A hollow robot joint needs its fast shaft: 2,930 rpm, 5.3 N m from the motor, 4 N m from the brake, 330 N along the axis. Stations run rearward from the gear cam's rear face.

- Cam: web 3 thick, bore 31, six M2.5 screws on a 37 circle from 0°, 3 mm dowel at 30°.
- Grease seals: lip for 30 at −8, lip for 43 at 6.
- Bearings 45 × 58 × 7 from 12.5 and from 50.
- Rotor: bore 54, from 34.5 to 49.5, slid on from behind.
- From 67.5, all of 40 bore: brake disc 10 long, washer 0.5, bearing 6 wide, encoder ring. The ring's web starts 2.2 behind that bearing and has three M2 screws on a 35.5 circle; it must clamp the row. A shim of 0.2 to 0.6, nominally 0.5, goes before the disc.
- A slowly turning tube, 25 across, runs through.
- Slow output parts stand at −11.5 in front.

Quantity: 1,000 a year.

Torque hardly loads this shaft: at its weakest, 4 N m of braking in the 39.6 / 31 mm neck gives about 0.5 MPa of shear. Light 7075-T6 therefore does, turned from bar with all journals, the rotor's seat and the cam's pilot in one chucking. Hard anodising gives the seal lips a wearing surface; the fits are masked.

Diameters fall from a 58 mm collar toward both ends, so rotor and bearings go on from their own sides. The bore is 31 mm, but 27 mm at the front, because the nose is only 30 mm outside. That still leaves 1 mm round the tube.

Keys of 3 × 3 × 8 mm drive rotor and disc. At 27 mm radius, 5.3 N m is 196 N on 5 × 1.2 mm, or 33 MPa.

The rear end, at 85.6, stops 0.6 mm short of the encoder ring's web, so the screws clamp the row, and 0.3 mm short with the thinnest shim. A bearing of normal class may be 0.12 mm narrow, which still leaves 0.18 mm. With an end only 0.2 mm farther back, the thinnest shim would leave 0.1 mm; the web could then land on the shaft and leave the row loose. A relief at the shoulder lets the shim lie flat.

The model, in CadQuery:

```python
"""Motor shaft. Hollow shaft for cam, rotor, brake disc and encoder ring, with a hard-anodised track for a seal on each side of the cam."""

import math
import cadquery as cq

EDGE = 0.3
LEAD = 0.5
SLIP, BOND, TIGHT = 0.04, 0.02, 0.01  # on diameter: pilots, bonded or sliding seats (H7), journals (k5)
CLOSE = 0.01  # on diameter: the pilot that centres the cam
PITCH = {1.6: 0.35, 2: 0.4, 2.5: 0.45, 4: 0.7, 5: 0.8}
DOWEL_PRESS = 2.98
KEY_W, KEY_L, KEY_SUNK = 3, 8, 1.8  # DIN 6885 A 3 x 3 x 8: small for their shafts, but the motor's 5.3 N m and the brake's 4 N m press them with only 33 MPa
MAIN_BEARING = (45, 58, 7, 3.5, 22)  # 6809ZZ; C3, as the warm aluminium shaft grows into it
END_BEARING = (40, 50, 6, 2.8, 24)  # 6708ZZ
HUB_SEAL, NOSE_SEAL = (43, 53, 4), (30, 37, 4)  # toward motor and brake; toward tube, encoder and board
SEAL_LEAD = 1.5
SPLINE_L = 14
OUTER_L = 23.4
RACE_STEP = 1
BRIM_T = 3.6
CAM_L = 12
CAM_WEB = 3
CAM_BORE = 31
CAM_SETBACK = 1.5
PLATE_T = 4
STACK = 14
ROTOR_BORE = 54
ROTOR_L = 15
HOUSING_L = 22.5
LEDGE_AT = 6.5
HOUSING_SEAT_AT = -16
SEAT_FACE = 7
SEAT_LIP = 1
BRAKE_L = 13
BRAKE_GAP = 0.2
ARMATURE_T = 3
SPRING_T = 0.3
DISC_T = 3
DISC_HUB_L = 7
SHIM = (40.1, 43, 0.5)  # keeps the disc off the end bearing's outer ring
GAP_SHIM_T = 0.5  # under the disc's hub; chosen from 0.2 to 0.6 with the bearings preloaded, so that the brake's gap is 0.2 to 0.25
RING_L = 4.2
RING_WEB = 2
RING_PCD = 35.5
RING_DRAW = 0.6  # between the ring's web and the shaft's end, so that its screws clamp bearing, disc and shims; the thinnest gap shim leaves 0.3, and a bearing may be 0.12 narrow
Z_SPLINE = PLATE_T
Z_CAM = Z_SPLINE + CAM_SETBACK
Z_INNER = Z_SPLINE + SPLINE_L
Z_OUTER = Z_INNER + RACE_STEP
Z_BRIM = Z_OUTER + OUTER_L
Z_HOUSING = Z_BRIM + BRIM_T
Z_SHAFT = Z_CAM + CAM_L
Z_FRONT_BEARING = Z_HOUSING + HOUSING_SEAT_AT
Z_STATOR = Z_HOUSING + LEDGE_AT
Z_ROTOR = Z_STATOR - (ROTOR_L - STACK) / 2
Z_SEAT = Z_HOUSING + HOUSING_L
Z_BRAKE = Z_SEAT + SEAT_FACE
Z_REAR_BEARING = Z_BRAKE - SEAT_LIP - MAIN_BEARING[2]
Z_ARMATURE = Z_BRAKE + BRAKE_L + BRAKE_GAP  # the brake stands released; without current its armature closes the gap
Z_DISC = Z_ARMATURE + ARMATURE_T + SPRING_T
Z_SHIM = Z_DISC + DISC_T
Z_END_BEARING = Z_SHIM + SHIM[2]
Z_RING = Z_END_BEARING + END_BEARING[2]


def ray(along, across, angle):
    """The point that lies along a ray from the axis, and to its left."""
    c, s = math.cos(math.radians(angle)), math.sin(math.radians(angle))
    return along * c - across * s, along * s + across * c


def circle(pcd, count, start=0):
    return [ray(pcd / 2, 0, start + 360 * k / count) for k in range(count)]


CAM_PCD = 37
CAM_SPOTS, CAM_DOWEL = circle(CAM_PCD, 6), circle(CAM_PCD, 1, 30)
RING_SPOTS = circle(RING_PCD, 3, 60)
DOWEL_SUNK = 3
CAM_THREAD = 6
M2_THREAD = 4.8


def outline(corners):
    """The points (radius, z) of a half section, with its chamfers."""
    plain, points = [cq.Vector(c[0] / 2, c[1]) for c in corners], []
    for k, corner in enumerate(corners):
        sides = (plain[k - 1], plain[(k + 1) % len(plain)]) if len(corner) > 2 else ()
        points += [plain[k] + (side - plain[k]).normalized() * corner[2] for side in sides] or [plain[k]]
    return [(p.x, p.y) for p in points]


def turned(corners):
    return cq.Workplane("XZ").polyline(outline(corners)).close().revolve(360, (0, 0, 0), (0, 1, 0))


def ring(bore, d, z0, z1):
    return turned([(bore, z0), (d, z0), (d, z1), (bore, z1)])


def drill(spots, d, z0, z1):
    return cq.Workplane("XY", origin=(0, 0, z0)).pushPoints(spots).circle(d / 2).extrude(z1 - z0)


def tap_blind(spots, d, z, depth):
    """A thread from z, with three pitches of core hole beyond it."""
    core = drill(spots, d - PITCH[d], z, z + depth + math.copysign(3 * PITCH[d], depth))
    return drill(spots, d, z, z + depth).union(core)


def key_slot(d, z):
    """The seat of a key that starts at z on a diameter d, on the +x side."""
    return (
        cq.Workplane("YZ", origin=(d / 2 - KEY_SUNK, 0, z + KEY_L / 2))
        .slot2D(KEY_L, KEY_W, 90)
        .extrude(KEY_W)
    )


SHAFT_NOSE, SHAFT_NOSE_BORE, SHAFT_NOSE_BORE_L, SHAFT_BORE = 10.5, 27, 11, 31
SHAFT_FREE_D, SHAFT_SHOULDER_D, SHAFT_COLLAR_D, SHAFT_COLLAR_L = 44.6, 48.5, 58, 2.5
SHAFT_FRONT, SHAFT_ROTOR, SHAFT_REAR = Z_FRONT_BEARING - Z_SHAFT, Z_ROTOR - Z_SHAFT, Z_REAR_BEARING - Z_SHAFT
SHAFT_RELIEF_D, SHAFT_RELIEF_W = 39.6, 0.8  # lets the gap shim lie flat on its shoulder
SHAFT_DISC, SHAFT_L = Z_DISC - DISC_HUB_L - GAP_SHIM_T - Z_SHAFT, Z_RING + RING_L - RING_WEB - RING_DRAW - Z_SHAFT
SHAFT_KEYS = [(ROTOR_BORE, SHAFT_ROTOR + (ROTOR_L - KEY_L) / 2), (END_BEARING[0], SHAFT_DISC + GAP_SHIM_T + 1.5)]
SHAFT = [
    (SHAFT_NOSE_BORE, -SHAFT_NOSE, EDGE), (NOSE_SEAL[0] - 2 * LEAD, -SHAFT_NOSE), (NOSE_SEAL[0], SEAL_LEAD - SHAFT_NOSE),
    (NOSE_SEAL[0], -CAM_WEB - LEAD), (CAM_BORE - CLOSE, LEAD - CAM_WEB), (CAM_BORE - CLOSE, 0),
    (HUB_SEAL[0] - 2 * LEAD, 0), (HUB_SEAL[0], SEAL_LEAD), (HUB_SEAL[0], SHAFT_FRONT - 2),
    (MAIN_BEARING[0] + TIGHT, SHAFT_FRONT), (MAIN_BEARING[0] + TIGHT, SHAFT_FRONT + MAIN_BEARING[2]),
    (SHAFT_SHOULDER_D, SHAFT_FRONT + MAIN_BEARING[2]), (SHAFT_SHOULDER_D, SHAFT_ROTOR - SHAFT_COLLAR_L),
    (SHAFT_COLLAR_D, SHAFT_ROTOR - SHAFT_COLLAR_L, EDGE), (SHAFT_COLLAR_D, SHAFT_ROTOR, EDGE), (ROTOR_BORE - SLIP, SHAFT_ROTOR),
    (ROTOR_BORE - SLIP, SHAFT_ROTOR + ROTOR_L - LEAD, LEAD), (SHAFT_SHOULDER_D, SHAFT_ROTOR + ROTOR_L - LEAD), (SHAFT_SHOULDER_D, SHAFT_REAR),
    (MAIN_BEARING[0] + TIGHT, SHAFT_REAR), (MAIN_BEARING[0] + TIGHT, SHAFT_REAR + MAIN_BEARING[2]),
    (SHAFT_FREE_D, SHAFT_REAR + MAIN_BEARING[2] + 1), (SHAFT_FREE_D, SHAFT_DISC, EDGE), (END_BEARING[0] - BOND, SHAFT_DISC),
    (END_BEARING[0] - BOND, SHAFT_L, EDGE), (SHAFT_BORE, SHAFT_L, EDGE), (SHAFT_BORE, SHAFT_NOSE_BORE_L + 3),
    (SHAFT_NOSE_BORE, SHAFT_NOSE_BORE_L),
]

shaft = (
    turned(SHAFT)
    .cut(ring(SHAFT_RELIEF_D, END_BEARING[0], SHAFT_DISC, SHAFT_DISC + SHAFT_RELIEF_W))
    .cut(tap_blind(CAM_SPOTS, 2.5, 0, CAM_THREAD))
    .cut(tap_blind(RING_SPOTS, 2, SHAFT_L, -M2_THREAD))
    .cut(drill(CAM_DOWEL, DOWEL_PRESS, 0, DOWEL_SUNK + LEAD))
)
for d, z in SHAFT_KEYS:
    shaft = shaft.cut(key_slot(d, z))

result = shaft
```
